Long welded beams never come out at exactly the right length, so a packing piece goes between each beam's end plate and the column it is bolted to. The gap is nominally 1.9 and may be anything from about 0.8 to 3. Take the beam's centre as the datum. The end plate reaches 146 to either side, 86 one way and 150 the other. M16 bolts pass at 124 to either side, at heights -58, 0 and 58, and at 55 to either side at height 115. Two 12 mm dowels sit at 124 to either side, at height 100. The beam behind the plate is a tube of 203.2 x 152.4 with 6.35 walls. The joint carries half of a 7.5 kN clamping force. There are four such joints on a machine, 240 a year, in a dry hall, and nobody will repaint them.

A flat steel sheet in a set of thicknesses fills a gap that is only known once the beam hangs in place. Nominally it is 1.9, with others from 0.76 to 3.04. Galvanised sheet needs no paint, which would add an uncertain thickness and creep under the bolts.

The outline follows the end plate, 292 x 236 with corners of 10, so that all the bolts squeeze full metal. All ten holes are 17.5. That clears the M16 bolts and leaves the dowels free, because they should locate plate to column and not the shim.

The middle is cut out to 183.2 x 132.4. This edge lies 10 inside the tube's outline, so the shim still backs the whole 6.35 wall, where the load comes through. Contact stays in a frame round the joint. Laser cutting makes every thickness from the same drawing.

The model, in build123d:

```python
"""Main shim."""

from build123d import *

UP = (0, 0, 1)
ON_BASE = (Align.CENTER, Align.CENTER, Align.MIN)
SIDES = (-1, 1)


def grid(xs, ys, *rest):
    return [(x, y, *rest) for x in xs for y in ys]


def both(*values):
    return sorted(s * v for v in values for s in SIDES)


def row(count, pitch, middle=0):
    return [middle + (k - (count - 1) / 2) * pitch for k in range(count)]


def box_tube(w, h, wall):
    return {"type": "box", "w": w, "h": h, "wall": wall, "r": 2 * wall}


SKIN = 1.9
CLEAR = {3: 3.4, 4: 4.5, 5: 5.5, 6: 6.6, 8: 9, 10: 11, 12: 13.5, 16: 17.5, 20: 22}
MAIN_BEAM = box_tube(203.2, 152.4, 6.35)
SHIM = SKIN
MAIN_FLANGE_BOLTS, MAIN_FLANGE_DOWELS = grid(both(124), row(3, 58)) + grid(both(55), [115]), [(-124, 100), (124, 100)]
MAIN_FLANGE = (-146, 146, -86, 150, 10)


def at(origin, z=UP, x=None):
    return Plane(origin, x_dir=x, z_dir=z).location


def panel(x0, x1, y0, y1, r=0, plane=Plane.XY):
    with BuildSketch(plane) as shape:
        with Locations(((x0 + x1) / 2, (y0 + y1) / 2)):
            RectangleRounded(x1 - x0, y1 - y0, r) if r else Rectangle(x1 - x0, y1 - y0)
    return shape.sketch


def boss(spots, d, height, way=UP, mode=Mode.ADD):
    with Locations(*[at(p, way) for p in spots]):
        Cylinder(d / 2, height, align=ON_BASE, mode=mode)


def drill(spots, d, depth, way=UP):
    boss(spots, d, depth, way, Mode.SUBTRACT)


flange = MAIN_FLANGE
beam = MAIN_BEAM
holes = MAIN_FLANGE_BOLTS + MAIN_FLANGE_DOWELS

w, h = beam["w"] / 2 - 10, beam["h"] / 2 - 10
with BuildPart() as sheet:
    extrude(panel(*flange), amount=SHIM)
    extrude(panel(-w, w, -h, h, 10), amount=SHIM, mode=Mode.SUBTRACT)
    drill(holes, CLEAR[16], SHIM)

result = sheet.part
```
